- Job: one of two equal guards that close the round cable room in a robot's base.
- Datum: the base's axis, floor at z = 0, angles from the front, where the two guards meet.
- Base: a round seat of radius 394 from z = 44 to 74, with a shoulder under it. Two feet cross the guard's line, their tops at z = 50. The seat has M6 threads at z = 60, at 6.5°, 51.5°, 96.5° and 141.5°.
- Rear: the base's wall begins at 148°.
- Above: the column turns over the guard. Nothing may stand higher than z = 370, and the gap should be small.
- Inside: a cable loop leans outward on a 5 mm strip stuck to the guard, which must be smooth there.
- Scale and spray outside. The guard comes off for cable service.
- 600 a year.

A plain curved sheet does this job. I cut it flat from 3 mm DC01 steel by laser, roll it to an inside radius of 394 and powder coat it. The flat is about 1,018 mm long and 317 high.

It runs from z = 50 to 367. So it stands on the two feet, 6 mm over the shoulder between them, and stays 3 mm under the height limit. It spans 0.25° to 147.75°, so the two guards have about 3.5 mm between them at the front, and each ends just short of the rear wall.

Four screws along the lower edge hold it. Their holes are 7 mm for M6, which gives 0.5 mm all round for the spread of a rolled sheet. With no flange, bead or screw higher up, the inside stays smooth where the strip and the cables lie.

CAD program (build123d, mm):

```python
"""Drum half."""

from typing import NamedTuple
from build123d import *

WAYS = {"+X": (1, 0, 0), "-X": (-1, 0, 0), "+Y": (0, 1, 0), "-Y": (0, -1, 0), "+Z": (0, 0, 1), "-Z": (0, 0, -1)}
POINT = 0.18


def facing(way, x=0, y=0, z=0):
    """The plane through a point that looks along one of the axes."""
    return Plane((x, y, z), x_dir=WAYS["+Y" if "X" in way else "+X"], z_dir=WAYS[way])


CENTRE = [(0, 0)]


class Holes(NamedTuple):
    """A pattern of holes under a plane: drilled, tapped or reamed."""
    plane: Plane
    points: list
    d: float
    depth: float
    kind: str = "drill"
    point: float = POINT


FOOT_H = 50
DRUM_R, DRUM_TOP = 394, 367
DRUM_T = 3
DRUM_SEAM, DRUM_END = 0.25, 147.75  # degrees from the base's front
DRUM_SCREWS, DRUM_SCREW_Z, DRUM_HOLE = (6.5, 51.5, 96.5, 141.5), 60, 7


def rod(plane, d, z0, z1, d1=None):
    """A cylinder, or with d1 a cone, along a plane's normal."""
    return Solid.make_cone(d / 2, d1 / 2, z1 - z0, plane.offset(z0)) if d1 else Solid.make_cylinder(d / 2, z1 - z0, plane.offset(z0))


def cut(*solids):
    add(list(solids), mode=Mode.SUBTRACT)


DRUM_HOLES = [Holes(Plane(Rot(0, 0, side * a) * facing("+X", DRUM_R, 0, DRUM_SCREW_Z).location), CENTRE, 6, 12, "tap") for side in (1, -1) for a in DRUM_SCREWS]

with BuildPart() as drum:
    with BuildSketch(Plane.XZ.rotated((0, 0, DRUM_SEAM))):
        with Locations((DRUM_R, FOOT_H)):
            Rectangle(DRUM_T, DRUM_TOP - FOOT_H, align=Align.MIN)
    revolve(axis=Axis.Z, revolution_arc=DRUM_END - DRUM_SEAM)
    cut(*[rod(hole.plane, DRUM_HOLE, -5, 5) for hole in DRUM_HOLES[:len(DRUM_SCREWS)]])

result = drum.part
```
